Background: small contact pieces make and break the current of a 63 A, 230 V load switch. They meet face to face in two pairs.
- Each is fixed in a 2.1 mm hole through 2 mm copper, 3.1 mm from the copper's end.
- When closed, the copper faces of a pair stand 2 mm apart, and both pieces of a pair are alike.
- Contact force 23 N per pair; 63 A continuous; mixed resistive and inductive switching.
- It must not turn or work loose as it heats and cools.
- We need 400,000 a year.

Four hundred thousand small round parts suit cold heading, which wastes almost no silver. Fine silver heads easily and keeps contact resistance low. The price is that it welds more readily than silver-nickel, so the making test has to prove it.

Two equal tips fill the 2 mm between the coppers, so each head is 1 mm high. At 5 mm across it stays inside the copper's end by 0.6 mm. A 0.5 mm radius takes the sharp edge off the face.

The shank is staked until it fills the 2.1 mm hole, and its tail spreads to 3 mm across and 0.6 high. That grips the copper and gives the current a tight path. One tip weighs about 0.3 g.

The part in build123d (millimetres):

```python
"""Contact tip. As staked: the shank has swollen to fill its hole."""

from build123d import *

STRAP_T = 2
TIP_D = 5
TIP_H = 1
TIP_HOLE = 2.1
TAIL_D = 3
TAIL_H = 0.6
shank = TIP_HOLE
tail_d = TAIL_D
tail_h = TAIL_H

with BuildPart() as tip:
    for d, z, height in ((TIP_D, 0, TIP_H), (shank, 0, -STRAP_T), (tail_d, -STRAP_T, -tail_h)):
        with BuildSketch(Plane.XY.offset(z)):
            Circle(d / 2)
        extrude(amount=height)
    fillet(tip.edges().sort_by(Axis.Z)[-1], TIP_H / 2)

result = tip.part
```
